Design the flexible edge that keeps scrubbing water from escaping on a floor scrubber's left side. It is clamped on the outside of a steel carrier. Datum: the kink of the carrier's back, on its line of screws; lengths along the carrier are measured on its back.
- The carrier is 6 mm thick. It runs 460 mm ahead of the kink and 190 mm behind it, where it turns in by 30°; its front pivot ear reaches on to 485 mm.
- Its lower edge is 22 mm below the screw line and its upper edge 16 mm above.
- M6 screws at −172, −38, 53, 112, 260, 402 and 432 mm along it, through a 2 mm steel strap whose top is 14 mm above the line.
- In work the floor lies 56 mm below the line; the carrier floats with it.
- It drags over door sills, driving ahead.
- Wearing part: 400 a year, plus spares.

Since this is a wearing part, I want it flat and cheap: one strip of 4 mm natural rubber, cut with a steel-rule die together with its holes. Natural rubber resists wear on wet concrete and bends easily. It needs no moulded corner, as the strap pulls it round the 30° kink.

The strip is about 650 mm long and 71 mm high, from 15 mm above the screw line to 56 mm below, where it meets the floor. That leaves 34 mm hanging free under the carrier, enough to fold back at a sill. The front lower corner is cut away over 45 mm of length and 22 mm of height, so that the leading end climbs a sill and doesn't butt against it.

Seven 6.6 mm holes clear the M6 screws. Round the outside of the kink the middle of the rubber runs 4 mm further than the carrier's back. In the die, the holes on either side of the kink therefore stand 95 mm apart, not 38 + 53 = 91 mm, and the flat strip is 654 mm long. The strap spreads their grip, so the rubber doesn't tear from hole to hole.

The part in CadQuery (millimetres):

```python
"""Skirt blade left, drawn bent as it is clamped on the carrier; it is cut flat. The origin is the kink of the carrier's back, on the screw line; x runs ahead, y out and z up."""

import math
import cadquery as cq

CLEAR = {3: 3.4, 4: 4.5, 5: 5.5, 6: 6.6, 8: 9, 10: 11, 12: 13.5}
SKIRT_KINK = 353
SKIRT_TAIL = 190
SKIRT_ANGLE = 30
SKIRT_FRONT = 813
SKIRT_BEND = 7
SKIRT_LAYERS = {"carrier": (0, 6, (112, 150)), "blade": (6, 4, (78, 149)), "strap": (10, 2, (120, 148))}  # distance out from the carrier's back, thickness, z in the machine with the deck raised
SKIRT_SCREWS, SKIRT_WINGS, SKIRT_SCREW_Z = (-172, -38, 112, 260, 402), (53, 432), 134  # from the kink


def on_tail(along, out):
    """The (x, y) of a point on the tail, that far from the kink and out from the carrier's back."""
    angle = math.radians(SKIRT_ANGLE)
    return (
        along * math.cos(angle) - out * math.sin(angle),
        along * math.sin(angle) + out * math.cos(angle),
    )


def screw_holes(spots):
    """Cylinders out through the skirt at these distances along the screw line."""
    return (
        cq.Workplane("XZ", origin=(0, -5, 0))
        .pushPoints([(at, 0) for at in spots])
        .circle(CLEAR[6] / 2)
        .extrude(-30)
    )


out, thickness, (low, high) = SKIRT_LAYERS["blade"]
low, high, front = low - SKIRT_SCREW_Z, high - SKIRT_SCREW_Z, SKIRT_FRONT - SKIRT_KINK
outer = out + thickness
bend = SKIRT_BEND * math.tan(math.radians(SKIRT_ANGLE / 2))  # from the kink to either end of the bend
screws = SKIRT_SCREWS + SKIRT_WINGS

# The bent strip
layer = (
    cq.Workplane("XY", origin=(0, 0, low))
    .moveTo(*on_tail(-SKIRT_TAIL, out))
    .lineTo(*on_tail(-bend, out))
    .tangentArcPoint((bend, out), relative=False)
    .lineTo(front, out)
    .lineTo(front, outer)
    .lineTo(bend, outer)
    .tangentArcPoint(on_tail(-bend, outer), relative=False)
    .lineTo(*on_tail(-SKIRT_TAIL, outer))
    .close()
    .extrude(high - low)
)

# The lower front corner, cut off at a slant
corner = (
    cq.Workplane("XZ", origin=(0, 20, 0))
    .polyline([(front - 45, low), (front, low), (front, low + 22)])
    .close()
    .extrude(20)
)

# Screw holes, square to each leg
front_holes = screw_holes([at for at in screws if at >= 0])
tail_holes = screw_holes([at for at in screws if at < 0]).rotate((0, 0, 0), (0, 0, 1), SKIRT_ANGLE)

result = layer.cut(corner).cut(front_holes).cut(tail_holes)
```
